The left foot of a walking toy dinosaur, three-toed and scaly, is a hollow upper that stands on a separate sole. Datum: the ankle axis at the leg's seam, 23.5 mm above the foot's underside.

- Leg: swings 11 degrees each way on a 3 mm pin, between faces 0.8 mm inward and 3.3 mm outward.
- Levelling link: a 4.5 mm peg, 10 ahead and 6 above, loaded to about 42 N.
- Sole: 2.6 mm screws 43 ahead and 17 inward, 41 ahead and 22 outward, and 10 behind; their seats are 3.3 mm above the underside.
- Roller axles: 2 mm, lying in open slots 19.7 mm below the ankle, 47 and 12 ahead and 2 outward. They must be kept down, and so must the like axle of a pawl 8.5 mm behind each. The rollers are 11 mm across and 12 wide. Each pawl's crest rests 5.5 ahead of its own axle and 4.3 above, and needs a stop at 14 degrees of lift.

The toy's midline, beyond which the other foot passes, is 36 mm inward. 200,000 a year.

The skin is the costly-looking part and the mould gives it free, so this is an ABS shell, 1.8 mm thick and about 96 x 68 mm. Its inner toe ends some 31 mm inward and clears the other foot.

An upright fin does the work. It is 3.5 mm thick at the ankle, which leaves about 0.3 mm on each side in the leg. Its holes are 3.1 mm for the pin and 4.62 mm for the peg; 42 N on the second is under 3 MPa. Two side pins in the mould form them. A hollow round the fin gives the shin room to swing, and a fluted strap in front joins it to the instep.

Inside, ribs end 0.1 mm above the axles and keep them in their slots. A web over each pawl stops it at 14 degrees, so it falls back after the toy has lain upside down. Three 5.4 mm bosses take the screws.

The part in CadQuery (millimetres):

```python
"""Left foot.

The underside is z = 0, the toes point to -y and +x is outward from the leg's seam.
The ankle axis, from which the brief measures, is at y = 13, z = 23.5.
"""

import math
import cadquery as cq

WALL = 1.8
DRAFT = 1.5
PIN_DRAFT, LEAST_DRAFT = 0.7, 0.55
SINK = 0.5  # lofts begin this far behind their parting, and are trimmed to it
SNUG = 0.12
BOSS_D = 5.4
PILOT_D = 2.1
HIP, ANKLE = (13, 127), (13, 25)
LINK_OFFSET = (-10, 6)  # from hip and ankle to the ends of the parallel link
CRANK = (-12, 118)
SOLE_Z = 1.5
FOOT_ROWS = [(-48, 1, 3, 1, 2), (-45, -20, 25, 6, 3), (-38, -25, 30, 10, 3), (-24, -26, 28.5, 17, 2.4), (-12, -26, 26.5, 25, 1.8), (-3, -25.5, 25, 31, 1.55), (10, -25, 23.5, 32, 1.5),
             (20, -22, 21, 32, 1.5), (27, -15, 14.5, 27, 1.6), (31.5, -1, 1, 2, 2)]
TOES = [[(-23, -61, 1, 1.5), (-22.6, -57, 5.2, 9), (-22, -51, 8, 14.5), (-21, -44, 9.4, 17.5), (-18, -30, 10, 19.5), (-14, -16, 9.5, 22), (-8, -3, 7, 23)],
        [(4, -64.5, 1, 1.5), (4, -60, 5.6, 10), (4, -54, 8.6, 16), (3.8, -46, 10, 19.5), (3, -32, 10.5, 22), (2, -17, 10, 26), (1, -4, 7.5, 28)],
        [(30.5, -58.5, 1, 1.5), (30, -54.5, 5.2, 9), (29, -48.5, 8, 14.5), (27, -42, 9.4, 17.5), (22.5, -28, 10, 19.5), (16.5, -14, 9.5, 22), (9, -1, 7, 23)]]
CLAW_LENGTH, CLAW_FLUTES, SCUTE_PITCH, SCUTE_STEP = 16, (8, 0.2), 5, 0.8  # flutes: count and depth
FOOT_WARTS = [(0.12, 10.5), (0.05, 12.5), (0.09, 17), (0.08, 23)]
INSTEP_WRINKLES = [(-14, 10, 4, 0.3, 0)]
TENDON = [(17, -20, -1.5, 6.4), (24, -18.4, -1.7, 6), (29, -13.6, -1.8, 5), (35, -9.4, -2, 4.2), (40, -6.8, -2.6, 3.9), (43, -4.7, -2.9, 3.7)]
TENDON_ROOM = [(17, -14, -3.4, 2.7), (28, -11.8, -3.7, 2.4), (37, -6.2, -4.2, 1.9)]
TENDON_FACE = [(-1, 1.3), (-0.72, 0.3), (-0.38, 0.5), (0, 0), (0.38, 0.5), (0.72, 0.3), (1, 1.3)]  # its flutes: share of the half width, and depth
ANKLE_SOCKET = [(-8, 46), (-6.6, 33), (-3, 25), (3.4, 17.4), (9, 12.9), (16, 11.3), (22.5, 14), (26.4, 21)]  # y, z
LINK_PEG_D = 4.5
FIN_X, FIN = (-0.5, 3), [(-3, 9), (-3, 35), (4, 36), (9, 33.5), (15.5, 30), (17.4, 26), (17.7, 9)]
FOOT_SCREWS = [(-17, -30), (22, -28), (0, 23)]
ROLLERS = [(2, -34), (2, 1)]
ROLLER_D = 11
ROLLER_WIDTH = 12
PAWL_BACK = 8.5
PAWL_LIFT = 14  # degrees, to its stop; a tooth lifts it 6
CRANK_RADIUS = 5


def pairs(items):
    """Each item with the next."""
    return list(zip(items, items[1:]))


def running(steps):
    """The running total of some steps, from 0."""
    totals = [0]
    for step in steps:
        totals.append(totals[-1] + step)
    return totals


def polar(at, length, angle):
    return (at[0] + length * math.cos(math.radians(angle)), at[1] + length * math.sin(math.radians(angle)))


def bearing(a, b):
    return math.degrees(math.atan2(b[1] - a[1], b[0] - a[0]))


def shifted(at, by):
    return (at[0] + by[0], at[1] + by[1])


def post(at, d, tip, root, draft=PIN_DRAFT):
    """A round boss or core pin along Z, d across at its tip and wider toward its root."""
    grown = abs(root - tip) * math.tan(math.radians(draft))
    plane = cq.Plane(origin=(*at, tip), xDir=(0.6, 0.8, 0), normal=(0, 0, root - tip))
    return cq.Solid.makeCone(d / 2, d / 2 + grown, abs(root - tip)).moved(plane.location)


def peg(at, d, root, tip):
    """A peg, or the pin that forms a hole: d across at its root, with the least draft."""
    return post(at, d, root, tip, -LEAST_DRAFT)


def tube(at, d, bore, tip, root):
    """A hollow boss."""
    way = math.copysign(1, root - tip)
    return post(at, d, tip, root).cut(peg(at, bore, tip - way * 0.1, root + way * 0.1))


def outline(corners, z=0, grow=0):
    """A closed wire. A list among the corners is a smooth curve through its points, on to the next corner."""
    runs = [c if isinstance(c, list) else [c] for c in corners]
    points = [cq.Vector(*p, z) for run in runs for p in run]
    sides = pairs(points + points[:1])
    hand = math.copysign(1, sum(a.x * b.y - a.y * b.x for a, b in sides))
    outward = [cq.Vector(b.y - a.y, a.x - b.x, 0).normalized() * hand for a, b in sides]
    moved = [p + (outward[k - 1] + outward[k]) * (grow / (1 + outward[k - 1].dot(outward[k]))) for k, p in enumerate(points)]
    along = running((b - a).Length for a, b in sides)
    moved.append(moved[0])
    return cq.Wire.assembleEdges([cq.Edge.makeSpline(moved[a:b + 1], parameters=along[a:b + 1]) if b - a > 1 else cq.Edge.makeLine(moved[a], moved[b])
                                  for a, b in pairs(running(len(run) for run in runs))])


def curve(points):
    """Corners for a smooth curve that ends at its last point."""
    return [list(points[:-1]), points[-1]]


def prism(corners, tip, root, grow=0, draft=DRAFT):
    """An outline drawn along Z with draft: wider toward its root."""
    return cq.Solid.makeLoft([outline(corners, tip, grow), outline(corners, root, grow + abs(root - tip) * math.tan(math.radians(draft)))], True)


def oblong(x0, x1, y0, y1):
    return [(x0, y0), (x1, y0), (x1, y1), (x0, y1)]


def block(x0, x1, y0, y1, z0, z1):
    return cq.Solid.makeBox(x1 - x0, y1 - y0, z1 - z0, cq.Vector(x0, y0, z0))


def across(corners, x0, x1, grow=0):
    """An outline in (y, z), drawn straight along X."""
    plane = cq.Plane.named("YZ", (x0, 0, 0))
    return cq.Solid.extrudeLinear(outline(corners, 0, grow).moved(plane.location), [], cq.Vector(x1 - x0, 0, 0))


def glide(stations, rows):
    """A smooth curve through rows of numbers, which never overshoots them."""
    steps = [b - a for a, b in pairs(stations)]
    rates = [[(v - u) / h for u, v in zip(a, b)] for (a, b), h in zip(pairs(rows), steps)]
    slopes = [rates[0], *([3 * (g + h) * p * q / ((2 * h + g) * q + (h + 2 * g) * p) if p * q > 0 else 0 for p, q in zip(a, b)]
                          for (a, b), (g, h) in zip(pairs(rates), pairs(steps))), rates[-1]]

    def at(s):
        k = min(max(sum(station <= s for station in stations) - 1, 0), len(steps) - 1)
        t, h = (s - stations[k]) / steps[k], steps[k]
        return [(1 + 2 * t) * (1 - t) ** 2 * a + t * (1 - t) ** 2 * h * p + t * t * (3 - 2 * t) * b + t * t * (t - 1) * h * q
                for a, b, p, q in zip(rows[k], rows[k + 1], slopes[k], slopes[k + 1])]
    return at


def ease(t):
    t = min(max(t, 0), 1)
    return t * t * (3 - 2 * t)


def limb(spine, fullness=2):
    """Rows square to a spine of (x, y, half width, height)."""
    along = running(math.dist(a[:2], b[:2]) for a, b in pairs(spine))
    turns = [bearing(spine[max(k - 1, 0)], spine[min(k + 1, len(spine) - 1)]) for k in range(len(spine))]
    return [(s, polar(p, p[2], turn + 90), polar(p, p[2], turn - 90), p[3], fullness, fullness, 0) for s, p, turn in zip(along, spine, turns)]


class Skin:
    """A sculpted half body that stands on the XY plane and draws along Z.

    A row is (station, one rim, other rim, height, fullness at each rim, shift of the crest).
    """

    def __init__(self, rows, wrinkles=(), flutes=(0, 0)):
        self.wrinkles, self.flutes = wrinkles, flutes
        self.first, self.last = rows[0][0], rows[-1][0]
        turns = []
        for row in rows:
            turn = bearing(row[1], row[2])
            turns.append(turns[-1] + (turn - turns[-1] + 180) % 360 - 180 if turns else turn)
        self.row = glide([r[0] for r in rows], [[(a[0] + b[0]) / 2, (a[1] + b[1]) / 2, turn, math.dist(a, b) ** 2 / 4, high ** 2, *shape]
                                                for (_, a, b, high, *shape), turn in zip(rows, turns)])

    def plain(self, s, t, swell=0):
        """The bare loft at station s, and share t of the way from rim to rim."""
        x, y, turn, half, high, full0, full1, crest = self.row(s)
        half, high = math.sqrt(half) + swell, math.sqrt(high) + swell + SINK
        c, r = -math.cos(math.pi * t), abs(math.sin(math.pi * t))
        full = full0 + (full1 - full0) * (1 + c) / 2
        size = (abs(c) ** full + r ** full) ** (-1 / full)
        p = size * c * (1 - min(math.tan(math.radians(DRAFT)) * high / half, 0.3) * size * r)
        return cq.Vector(*polar((x, y), half * (p + crest * (1 - p * p)), turn), high * size * r - SINK)

    def normal(self, s, t, shape=None):
        shape, ds = shape or self.plain, 0.01
        n = (shape(min(s + ds, self.last), t) - shape(max(s - ds, self.first), t)).cross(shape(s, min(t + 0.002, 1)) - shape(s, max(t - 0.002, 0)))
        middle = (shape(s, 0) + shape(s, 1)) * 0.5
        return n.normalized() * math.copysign(1, n.dot(shape(s, t) - middle))

    def point(self, s, t, wall=0, swell=0, wrinkled=False):
        """The finished outside there, or the inside of a wall."""
        for start, end, pitch, depth, rim in self.wrinkles if wrinkled else ():
            fade = ease((s - start) / pitch) * ease((end - s) / pitch) * (ease(0.4 - rim * math.cos(math.pi * t)) if rim else 1)
            swell += depth * fade * math.sin(2 * math.pi * (s - start) / pitch)
        if wrinkled:
            swell += self.flutes[1] * (math.sin(math.pi * t) * math.cos(2 * math.pi * self.flutes[0] * t) - 1.4) * ease((s - self.first) / 5)
        p = self.plain(s, t, swell)
        if wall:
            p = p - self.normal(s, t) * wall
            p = p - cq.Vector(0, 0, SINK * (1 - ease(p.z / 2)))
        return p

    def stations(self, step, end=None):
        """An even number of stations, at equal steps along the outside."""
        start, end = self.first, self.last if end is None else end
        fine = [start + (end - start) * (1 - math.cos(math.pi * k / 400)) / 2 for k in range(401)]
        run = running(sum((self.plain(b, t) - self.plain(a, t)).Length for t in (0, 0.5, 1)) / 3 for a, b in pairs(fine))
        count, at = max(round(run[-1] / step), 6) | 1, glide(run, [[s] for s in fine])
        return [start, *(at(run[-1] * k / count)[0] for k in range(1, count)), end]

    def section(self, s, count, flat=False, **how):
        points = [self.point(s, k / (count - 1), **how) for k in range(count)]
        if flat:
            way = cq.Vector(*polar((0, 0), 1, self.row(s)[2] + 90), 0)
            mean = sum(p.dot(way) for p in points) / count
            points = [p - way * (p.dot(way) - mean) for p in points]
        return cq.Wire.assembleEdges([cq.Edge.makeSpline(points, parameters=[float(k) for k in range(count)]), cq.Edge.makeLine(points[-1], points[0])])

    def solid(self, step=1.2, count=25, end=None, wall=0):
        stations = self.stations(step, end)
        return cq.Solid.makeLoft([self.section(s, count, s in (stations[0], stations[-1]), wall=wall, wrinkled=not wall) for s in stations])

    def room(self, step=3, count=21, wall=WALL):
        return self.solid(step, count, wall=wall)

    def ringed(self, start, end, pitch, step, count=15):
        """Overlapping rings: each steps up, then slopes down to the next."""
        rings = [start + pitch * k for k in range(int((end - start) / pitch))]
        cuts = [(s + ds, swell) for s in rings for ds, swell in ((0, 0), (step, step))] + [(end, 0)]
        return cq.Solid.makeLoft([self.section(s, count, swell=swell) for s, swell in cuts], True)

    def pimples(self, places, radius=1.5):
        """Small warts on both steep sides. Each runs out into the skin toward the seam, so that it draws."""
        warts = []
        for share, s in places:
            for far in (0, 1):
                p, normal = self.point(s, abs(far - share)), self.normal(s, abs(far - share), self.point)
                inward = cq.Vector(normal.x, normal.y, 0).normalized() * -1
                middle, long = p + inward * (0.4 * radius), abs(p.z) + 2
                profile = [(0, -long), (radius + long / 50, -long), (radius, 0.3 * radius), (0.4 * radius, radius), (0, radius)]
                wire = cq.Wire.makePolygon([middle + inward * wide + PULL * high for wide, high in profile], close=True)
                warts.append(cq.Solid.revolve(wire, [], 360, middle, middle + PULL))
        return warts


PULL = cq.Vector(0, 0, 1)  # the way that a half shell leaves its mould


INSTEP = Skin([(y, (a, y), (b, y), high, full, full, 0) for y, a, b, high, full in FOOT_ROWS], wrinkles=INSTEP_WRINKLES)
TOE = [Skin(limb(spine, 2.4), flutes=CLAW_FLUTES) for spine in TOES]


def turned(p, angle, about=(0, 0)):
    return polar(about, math.dist(about, p), bearing(about, p) + angle)


SIDES = LEFT, RIGHT = 1, -1
CRANK_TURN = {LEFT: 0, RIGHT: 180}
CRANK_PIN = {side: polar(CRANK, CRANK_RADIUS, CRANK_TURN[side]) for side in SIDES}
SLOT_TURN = sum(bearing(HIP, pin) for pin in CRANK_PIN.values()) / 2
LEG_TURN = {side: bearing(HIP, CRANK_PIN[side]) - SLOT_TURN for side in SIDES}
ANKLE_AT = {side: turned(ANKLE, LEG_TURN[side], HIP) for side in SIDES}
LINK_FOOT = shifted(ANKLE, LINK_OFFSET)
FOOT_Z = SOLE_Z + ANKLE_AT[LEFT][1] - ANKLE[1]
AXLE_Z = ROLLER_D / 2 - FOOT_Z

RATCHET_ROOT = 3.7
PAWL_TOUCH = 52
PAWL_CREST = polar((-PAWL_BACK, 0), RATCHET_ROOT + 1.5, PAWL_TOUCH + 3)


def trimmed(solid, z=0):
    return solid.cut(block(-100, 100, -100, 100, -20, z))


def several(shapes):
    return cq.Workplane().newObject(shapes)


def above_sole(points):
    return [(y, z - SOLE_Z) for y, z in points]


def ankle_socket(grow=0):
    """The hollow that the leg swings in; the heel ends in a land behind it."""
    points = above_sole(ANKLE_SOCKET)
    top, heel = points[0][1], points[-1][1]
    return across([*curve(points), (40, heel - 1), (40, top)], -40, 40, grow)


def fin_holes():
    return [cq.Solid.makeCylinder(d / 2, 100, cq.Vector(FIN_X[0] - 1, y, z - SOLE_Z), cq.Vector(1, 0, 0)) for (y, z), d in ((ANKLE, 3.1), (LINK_FOOT, LINK_PEG_D + SNUG))]


def tendon():
    """A fluted strap that flares into the instep."""
    return cq.Solid.makeLoft([outline([*((share * half, front + deep * half / 4) for share, deep in TENDON_FACE), *((way * (3 + half / 6), back) for way in SIDES)], z - SOLE_Z)
                              for z, front, back, half in TENDON], True)


def foot_form():
    toes = [part for toe in TOE for part in (toe.solid(1.8, 41, end=CLAW_LENGTH + 1), toe.ringed(CLAW_LENGTH, toe.last, SCUTE_PITCH, SCUTE_STEP))]
    fin = prism(oblong(FIN_X[0] + 0.1, FIN_X[1] - 0.1, -4, 20), 36, 6, draft=0.5).intersect(across(above_sole(FIN), -10, 10))
    return (
        cq.Workplane(obj=trimmed(INSTEP.solid(1.2, 21), -0.3))
        .union(several([*INSTEP.pimples(FOOT_WARTS, 1.4), *toes]))
        .cut(several([ankle_socket(), block(-100, 100, -100, 100, -20, 0)]))
        .union(several([tendon(), fin]))
        .cut(several(fin_holes()))
    )


def foot_hollow(wall):
    room = cq.Workplane(obj=trimmed(INSTEP.room(3, 17, wall), -0.6))
    for toe in TOE:
        room = room.union(several([trimmed(toe.room(3, 17, wall), -0.6)]))
    return room


def foot_room():
    near = ROLLER_WIDTH / 2 + 0.5
    tendon_room = cq.Solid.makeLoft([outline(oblong(-half, half, front, back), z - SOLE_Z) for z, front, back, half in TENDON_ROOM], True)
    cheeks = [prism(oblong(x + way * near, x + way * (near + 1.3), y - 2, y + PAWL_BACK + 2), AXLE_Z + 1.1, 32, draft=0.5) for x, y in ROLLERS for way in SIDES]
    back, up = turned(PAWL_CREST, -PAWL_LIFT)  # a web over each pawl stops it, so that it drops back whichever way up the toy has been
    webs = [prism(oblong(x - near - 0.6, x + near + 0.6, y + PAWL_BACK + back - 0.6, y + PAWL_BACK + back + 0.6), AXLE_Z + up, 32, draft=0.5) for x, y in ROLLERS]
    return (
        foot_hollow(WALL)
        .cut(several([ankle_socket(WALL)]))
        .union(several([tendon_room]))
        .cut(several([tube(at, BOSS_D, PILOT_D, 3.3, 30) for at in FOOT_SCREWS]))
        .cut(several(cheeks))
        .cut(several(webs))
    )


def make_left_foot():
    return foot_form().cut(foot_room(), clean=False)


result = make_left_foot()
```
